At the rear corners of a drone's hatch opening, the free edge of a 1.25 mm polycarbonate shell tends to buckle when the lift rotors bend and twist the hull. A stiffener is wanted inside the shell, one on each side, so 400 a year.

Measure from the point on the skin 9 mm below the opening's edge, just behind a cross frame. From there the line to be stiffened runs 66 mm aft while it rises and moves inboard by about 26 mm each. The skin is curved along this line, and a direction square to it points about 38° above level. The hatch lifts off upwards past the stiffener, and equipment goes in through the same opening, so it may reach inwards by no more than 20 mm. It is fitted after the shell is closed.

What counts is stiffness against waves out of the skin's surface. A 12 mm band of the skin itself has 12 x 1.25³ / 12 = 2 mm⁴. A 3 mm strip standing square to the skin and 12 mm deep has 3 x 12³ / 12 = 432 mm⁴, so a small piece of plywood is enough.

It is about 76 mm long. The outer edge is a curve that follows the inside of the shell, with 0.15 mm for glue, and takes the tighter of the two faces so that a square laser cut fits. The inner edge is the same curve shifted by 12 mm, which keeps the depth constant and leaves the opening free. Because the strip is flat and cut square, the left one is the right one turned over, and one drawing serves both sides. Varnish keeps damp out.

The model, in OpenSCAD:

```openscad
// Corner sill. Keeps the edge of the hatch's opening from buckling when the rotors bend and twist the hull.
//
// The right one, drawn flat. The origin is on the outside of the skin at the rear end of the stiffened line, 76 mm from the point by the cross frame;
// x points outward, y forward along the line, and z up from the strip's underside.

$fn = 96;

NOSE_WALL = 1.25;
BOND = 0.1;  // glue line inside a skin
DRAFT = 0.03;  // at crown and keel
NOSE = 1818;
TAIL = 52;
// y, half width, belly, crown and widest line
BODY = [[NOSE, 0, 351, 351, 351], [1795, 35, 320, 383, 350], [1735, 68, 291, 414, 348], [1600, 112, 255, 473, 346], [1400, 151, 224, 526, 349],
        [1150, 169, 214, 547, 355], [900, 166, 225, 534, 360], [650, 146, 247, 503, 362], [450, 119, 261, 476, 360], [250, 93, 271, 449, 358], [TAIL, 70, 280, 428, 355]];
FULL_TOP = 2.3;  // 2 is an ellipse, more is squarer
HATCH_LINE = [[880, 551], [950, 513], [1050, 474], [1200, 434], [1350, 407], [1530, 388], [1700, 383], [1840, 385]];
PLY = 3;
CRADLE_Y = [870, 1030];
ends = [[962, 9], [CRADLE_Y[1] - 1.6, 9]];  // y, and depth below the hatch line
width = 12;
lean = 38;

// A fair curve through the vectors v at the stations s: [s, v, bends].
function spline(s, v) = [s, v, [for (i = [0 : len(s) - 1]) bend(s, v, i)]];

function sweep(s, v, i) =
    i == 0 ? [0, 0 * v[0]] :
    let (last = sweep(s, v, i - 1),
         h0 = s[i] - s[i - 1],
         h1 = s[i + 1] - s[i],
         pivot = 2 * (h0 + h1) - h0 * last[0])
    [h1 / pivot, (6 * ((v[i + 1] - v[i]) / h1 - (v[i] - v[i - 1]) / h0) - h0 * last[1]) / pivot];

function bend(s, v, i) =
    i == 0 || i == len(s) - 1 ? 0 * v[0] :
    let (row = sweep(s, v, i))
    row[1] - row[0] * bend(s, v, i + 1);

function curve_at(curve, t) =
    let (s = curve[0], v = curve[1], m = curve[2],
         i = max([for (k = [0 : len(s) - 2]) if (k == 0 || s[k] <= t) k]),
         h = s[i + 1] - s[i],
         b = (t - s[i]) / h)
    (1 - b) * v[i] + b * v[i + 1]
        + ((pow(1 - b, 3) - 1 + b) * m[i] + (pow(b, 3) - b) * m[i + 1]) * h * h / 6;

function steps(a, b, count) = [for (i = [0 : count - 1]) a + (b - a) * i / (count - 1)];

body_curve = spline([for (r = BODY) sqrt(NOSE - r[0])], [for (r = BODY) [r[1], r[2], r[3], r[4]]]);
hatch_curve = spline([for (r = HATCH_LINE) r[0]], [for (r = HATCH_LINE) [r[1]]]);

function section(y) = curve_at(body_curve, sqrt(NOSE - y));

// Half width, belly, crown and widest line at y, moved inward by a wall that is measured square to the surface.
function body_sizes(y, inset = 0) =
    let (sizes = section(y),
         slope = (section(y + 0.01) - section(y - 0.01)) / 0.02,
         inward = [-1, 1, -1, 0])
    [for (i = [0 : 3]) sizes[i] + inward[i] * inset * norm([1, slope[i]])];

function flank_x(half, rise, height, x, count) =
    count == 0 ? x :
    flank_x(half, rise, height,
            half * pow(1 - pow(rise / (height - DRAFT * x), FULL_TOP), 1 / FULL_TOP), count - 1);

// How far the body's flank lies from the centre plane, above the widest line.
function hull_x(y, z, inset = 0) =
    let (sizes = body_sizes(y, inset), half = sizes[0], high = sizes[2], mid = sizes[3])
    flank_x(half, z - mid, high - mid, half, 8);

function flank_point(y, z) = [hull_x(y, z), y, z];

// The underside of the sill, with x outward and y forward, and the sill's length.
aft = flank_point(ends[0][0], curve_at(hatch_curve, ends[0][0])[0] - ends[0][1]);
fore = flank_point(ends[1][0], curve_at(hatch_curve, ends[1][0])[0] - ends[1][1]);
outward = [cos(lean), 0, sin(lean)];
normal = cross(outward, fore - aft);
up = normal / norm(normal);
forward = cross(up, outward);
length = (fore - aft) * forward;

// Where the sill meets the inside of the skin.
function reach(v, z, x = 0, count = 8) =
    count == 0 ? x :
    let (at = aft + x * outward + v * forward + z * up)
    reach(v, z, x + (hull_x(at[1], at[2], NOSE_WALL + 1.5 * BOND) - at[0]) * outward[0], count - 1);

edge = [for (v = steps(0, length, 25)) [min(reach(v, 0), reach(v, PLY)), v]];

linear_extrude(height = PLY)
    polygon(concat(
        edge,
        [for (i = [len(edge) - 1 : -1 : 0]) edge[i] - [width, 0]]
    ));
```
